Needed: the toothed wheel between a gear motor's shaft and the drive track of a pool robot. It reverses all day in sandy, chlorinated water, with 4 N m rated and 6 N m peak.

Positions run outward from the robot's centre plane.
- Shaft: 10 mm, two flats 7 mm apart from 177 to its tip at 201. M4 thread in the tip, with a 16 mm washer.
- Track: 10 mm pitch, from 181 to 204. Its teeth are 4.6 mm wide at the root, 2.8 at the tip and 2.5 high. The pitch line lies 0.4 mm above the face between them. It wraps the wheel by 128°.
- The speed calls for 18 teeth.
- Idler flanges stop the track from walking outward. Nothing here stops it inward.
- The chassis wall ends at 174.

No backlash on the shaft, please: it would hammer loose. 20,000 a year.

Acetal runs well against the track in water and can be moulded with its teeth. Eighteen grooves at 10 mm pitch give a pitch radius of 28.6 mm. The drum lies 0.45 mm under that, and the grooves are 3 mm deep for 2.5 mm teeth. A 3 mm flange, 65 mm across, stands on the inner side only, where nothing else near it guides the track.

A moulded bore needs draft and would touch the flats at one end only. So it is moulded small and broached straight, 0.04 mm under the shaft, and grips from end to end. At 6 N m the flats' edges press with about 31 MPa over 22.5 mm of length, about half of what acetal yields at.

The hub ends at 201, level with the shaft's tip, for the washer. Six 2 mm ribs join it to a thin rim, so no section is heavy.

CAD program (CadQuery, mm):

```python
"""Drive pulley. Its bore is broached, and is tight on the shaft's flats from end to end."""

import math
import cadquery as cq

WALL, RIB = 3, 2
PIN_DRAFT = 0.6
SPOKES = 6
TRACK_IN, TRACK_OUT, TRACK_PLAY, PITCH = 181, 204, 0.5, 10
CORD_T = 0.8
TRACK_LAND = CORD_T / 2
GROOVE_W, GROOVE_DEEP = (6, 3.8), 3  # in the pulleys
DRIVE_TEETH = 18
DRIVE_SHAFT_D = 10
DRIVE_FLATS = 7
DRIVE_END = 201
DRIVE_HUB_D = 16
DRIVE_PRESS = 0.04  # the pulley's bore is so much under the shaft


def slope(degrees):
    return math.tan(math.radians(degrees))


def pitch_r(teeth):
    return teeth * PITCH / (2 * math.pi)


TEETH_IN, TEETH_OUT = TRACK_IN - TRACK_PLAY, TRACK_OUT + TRACK_PLAY
WEB_IN = TEETH_IN - WALL


def toothed_rim(teeth):
    """A pulley's drum, with draft on its teeth and in its bore."""
    r = pitch_r(teeth) - TRACK_LAND - 0.05
    bore_r = r - GROOVE_DEEP - 2.2
    high = TEETH_OUT - TEETH_IN
    grow = high * slope(PIN_DRAFT)
    rim = (
        cq.Workplane("XZ")
        .polyline([(bore_r, TEETH_IN), (r, TEETH_IN), (r - grow, TEETH_OUT), (bore_r + grow, TEETH_OUT)])
        .close()
        .revolve(360, (0, 0, 0), (0, 1, 0))
    )

    # The grooves are widest at the outer end, and are drawn there
    lean = (GROOVE_W[0] - GROOVE_W[1]) / 2 / GROOVE_DEEP
    x0, x1 = r - GROOVE_DEEP - grow, r + GROOVE_DEEP
    y0, y1 = (GROOVE_W[0] / 2 + (x - r) * lean + grow * math.hypot(1, lean) for x in (x0, x1))
    groove = (
        cq.Workplane(cq.Plane((0, 0, TEETH_OUT), (1, 0, 0), (0, 0, -1)))
        .polyline([(x0, -y0), (x1, -y1), (x1, y1), (x0, y0)])
        .close()
        .extrude(high, taper=PIN_DRAFT)
    )
    for k in range(teeth):
        rim = rim.cut(groove.rotate((0, 0, 0), (0, 0, 1), 360 * k / teeth))
    return rim


# Flange and hub
flange_r, flange_chamfer = pitch_r(DRIVE_TEETH) + 4, 1.2
hub_r = DRIVE_HUB_D / 2
body = (
    cq.Workplane("XZ")
    .polyline([
        (0, WEB_IN),
        (flange_r, WEB_IN),
        (flange_r, TEETH_IN - flange_chamfer),
        (flange_r - flange_chamfer, TEETH_IN),
        (hub_r + (DRIVE_END - TEETH_IN) * slope(PIN_DRAFT), TEETH_IN),
        (hub_r, DRIVE_END),
        (0, DRIVE_END),
    ])
    .close()
    .revolve(360, (0, 0, 0), (0, 1, 0))
)

# Spokes, from the hub into the rim
spoke_in, spoke_out = DRIVE_SHAFT_D / 2 + 1.5, pitch_r(DRIVE_TEETH) - 4.6
spokes = (
    cq.Workplane("XY", origin=(0, 0, TEETH_IN))
    .polarArray((spoke_in + spoke_out) / 2, 0, 360, SPOKES)
    .rect(spoke_out - spoke_in, RIB)
    .extrude(DRIVE_END - 4 - TEETH_IN, taper=PIN_DRAFT)
)

# The shaft's section with its two flats
bore_d, bore_flats = DRIVE_SHAFT_D - DRIVE_PRESS, DRIVE_FLATS - DRIVE_PRESS
bore = (
    cq.Workplane("XY", origin=(0, 0, WEB_IN))
    .circle(bore_d / 2)
    .extrude(DRIVE_END - WEB_IN)
    .intersect(
        cq.Workplane("XY", origin=(0, 0, WEB_IN))
        .rect(bore_flats, 2 * bore_d)
        .extrude(DRIVE_END - WEB_IN)
    )
)

# The bore's lead-in, at 45 degrees
lead_d, lead_flats = DRIVE_SHAFT_D + 1.2, DRIVE_FLATS + 1.2
lead_in = (
    cq.Workplane("XY", origin=(0, 0, WEB_IN))
    .rect(lead_flats, 2 * lead_d)
    .extrude(1, taper=45)
    .intersect(cq.Workplane(obj=cq.Solid.makeCone(lead_d / 2, lead_d / 2 - 1, 1, cq.Vector(0, 0, WEB_IN))))
)

pulley = body.union(toothed_rim(DRIVE_TEETH)).union(spokes).cut(lead_in).cut(bore)

result = pulley
```
